Each boom pin of a 5 t welding positioner needs a second support at its inner end, 80 a year in all. Forward from the base's rear edge and up from the floor, the 80 mm pin's axis is at 135 and 1,150 mm, and it pulls with 60 kN, upward and 35° to the rear.

The support can hold on to a rear wall whose front face is at 8 mm, and to a 100 mm square cross tube in front of it, top at 170 mm, corner radius 16. A tie plate 15 mm thick runs outboard from it at a height of 890, from the wall to 210 mm forward. The boom's hub turns 694 mm from the machine's centre line; stay inboard of that. A keeper plate with two M12 screws 70 mm apart, centred 47.3 mm below the axis, locks the pin from the inboard side.

This is a flat bearer standing edge-on to the rear wall, so the pull runs in its own plane. It is laser-cut from 20 mm S355 and welded to the wall over 950 mm of height.

The head is a 75 mm radius round the 80 mm bore, which leaves 35 mm of steel: 60,000 / (2 × 35 × 20) = 43 MPa. The bore is finished after welding, in line with the pin's outer seat, and chamfered 1 mm on both sides.

The front edge stays at 210 mm from the pin down to a knee at 850, so the tie plate at 890 meets the bracket over its full width. Below the knee the load has largely passed into the wall, and the plate tapers to an 84 mm foot. The foot ends where the cross tube's front corner begins to round.

Two M12 threads run through the full 20 mm for the keeper's screws.

CAD program (build123d, mm):

```python
"""Pivot bracket, lying flat: x runs forward from the base's rear edge, y up from the floor, z through the thickness."""

import math
from build123d import *

PIVOT = (135, 1150)  # the pin's axis, x and y
FOOT_T = 20
RAIL = 150
RAIL_TOP = FOOT_T + RAIL
WALL = 8
BRACKET_T = 20
BRACKET_R = 75
BRACKET_KNEE = 850
BRACKET_FOOT = 84
JOURNAL = 80
KEEPER_W = 30
KEEPER_PITCH = 70
KEEPER_BITE = 8
SLOT_PLAY, BORE_LEAD = 0.3, 1
CUT = Mode.SUBTRACT
BOTH = (-1, 1)


def polar(r, angle, centre=(0, 0)):
    return centre[0] + r * math.cos(math.radians(angle)), centre[1] + r * math.sin(math.radians(angle))


def tangent(point, centre, r, side):
    """Where a line from the point touches the circle."""
    dx, dy = point[0] - centre[0], point[1] - centre[1]
    return polar(r, math.degrees(math.atan2(dy, dx) + side * math.acos(r / math.hypot(dx, dy))), centre)


def circles(points, d):
    with Locations(*points):
        Circle(d / 2, mode=CUT)


def lead_in(part, d, mouths=slice(None)):
    """Chamfers the mouths of the bore of that diameter, counted from below."""
    rims = part.edges().filter_by(GeomType.CIRCLE).filter_by(lambda e: e.is_closed and abs(2 * e.radius - d) < 0.01).sort_by(Axis.Z)
    chamfer(rims[mouths], BORE_LEAD)


def keeper_holes(pin_at, d, angle):
    middle = polar(d / 2 - KEEPER_BITE + SLOT_PLAY + KEEPER_W / 2, angle, pin_at)
    return [polar(KEEPER_PITCH / 2, angle + 90 * s, middle) for s in BOTH]


front, shoulder = PIVOT[0] + BRACKET_R, (WALL, PIVOT[1] - 30)
with BuildPart() as bracket:
    with BuildSketch():
        Polygon((WALL, RAIL_TOP), (WALL + BRACKET_FOOT, RAIL_TOP), (front, BRACKET_KNEE), (front, PIVOT[1]), tangent(shoulder, PIVOT, BRACKET_R, -1), shoulder, align=None)
        with Locations(PIVOT):
            Circle(BRACKET_R)
        circles([PIVOT], JOURNAL)
        circles(keeper_holes(PIVOT, JOURNAL, -90), 12)
    extrude(amount=BRACKET_T)
    lead_in(bracket, JOURNAL)

result = bracket.part
```
